Between the elevator's two arms and the cassette platform lies a table on which the platform is levelled. Origin: the platform's face at the cassette's middle, x toward the front.

- Arms: 6 mm thick, centred on y = ±63, upper edges at z = -19, front ends at x = 40. M3 threads at x = -70, -20 and 30.
- Platform: underside at z = -5. M5 studs hang from it at x = 40 and -52, y = ±47.5, with 8 mm nuts under the table.
- Springs round the studs: 10 mm wide, 35 N each when 11 mm long.
- A switch hangs from the platform within x = ±10, y = 17 to 28, down to z = -22.
- A cable crosses behind the table and needs tying at y = ±36. The well's wall is at x = -91.
- At the bottom of the stroke the table passes a ledge that begins at x = 55.

Platform and cassette weigh 25 N. A hand may be caught below, so weight matters. 200 a year.

This is a flat frame, milled from 6 mm 6061 plate and black anodised. Its 132 mm width ends flush with the arms' outer faces, and six M3 screws go down into their edges.

The front edge lies at x = 49. That leaves 3.75 mm of metal before the front spring pockets and 6 mm to the ledge.

With 6 mm of table, only 8 mm remain under the platform, but the springs need 11. Each therefore stands in a pocket 3 mm deep, which also centres it: 10.5 mm for a 10 mm spring. The studs pass 5.2 mm holes with enough play to tilt while the platform is levelled.

The window, 84 x 68 mm, lets the switch hang through. It also takes out 34 cm³, or 92 g, that would otherwise rest on a trapped hand. Bars about 20 mm wide remain in front and behind.

Two 3.4 mm holes near the rear edge take cable ties.

The model, in build123d:

```python
"""Lift table. z = 0 is its underside, 19 mm below the platform's face; x and y are the brief's."""

from build123d import *

UP = (0, 0, 1)
DOWN = (0, 0, -1)
SIDES = (1, -1)
CUT = Mode.SUBTRACT
LOW = (Align.CENTER, Align.CENTER, Align.MIN)
M5 = 5
CLEAR = {2: 2.4, 2.5: 2.9, 3: 3.4, 4: 4.5, 5: 5.5}  # clearance holes
PLAY = 0.2
TIE_RIM = 4
STUDS = [(x, s * 47.5) for x in (40, -52) for s in SIDES]
STUD_HOLE = M5 + PLAY
LEVEL_POCKET = (10.5, 3)
TABLE_T = 6
TABLE_BACK = -76
TABLE_FRONT = 49
TABLE_WINDOW = (-56, 28, -34, 34)
TABLE_SCREWS_X = (-70, -20, 30)
TABLE_TIES = [(TABLE_BACK + TIE_RIM, s * 36) for s in SIDES]  # holes for cable ties
BLOCK_HALF = 60
CHEEK_T = 6
CHEEK_Y = BLOCK_HALF + CHEEK_T / 2


def pad(x0, x1, y0, y1, z0, z1, r, mode=Mode.ADD, plane=Plane.XY):
    """A block with round corners, in the plane's own coordinates."""
    with BuildSketch(plane.offset(z0)) as outline:
        with Locations(((x0 + x1) / 2, (y0 + y1) / 2)):
            RectangleRounded(abs(x1 - x0), abs(y1 - y0), r)
    extrude(outline.sketch, z1 - z0, dir=plane.z_dir, mode=mode)


def facing(points, way=UP):
    return [Plane(p, z_dir=way).location for p in points]


def level(points, z, x=0, y=0):
    return [(x + p[0], y + p[1], z) for p in points]


def both(points):
    return [(x, s * y) for s in SIDES for x, y in points]


def pins(points, way, d, length, mode=Mode.ADD):
    with Locations(*facing(points, way)):
        Cylinder(d / 2, length, align=LOW, mode=mode)


def drill(points, way, d, depth):
    pins(points, way, d, depth, CUT)


TABLE_SCREWS = both([(x, CHEEK_Y) for x in TABLE_SCREWS_X])

half = BLOCK_HALF + CHEEK_T
with BuildPart() as table:
    pad(TABLE_BACK, TABLE_FRONT, -half, half, 0, TABLE_T, 3)
    pad(*TABLE_WINDOW, 0, TABLE_T, TABLE_T, CUT)
    drill(level(STUDS, 0), UP, STUD_HOLE, TABLE_T)
    drill(level(STUDS, TABLE_T), DOWN, *LEVEL_POCKET)
    drill(level(TABLE_SCREWS + TABLE_TIES, 0), UP, CLEAR[3], TABLE_T)

result = table.part
```
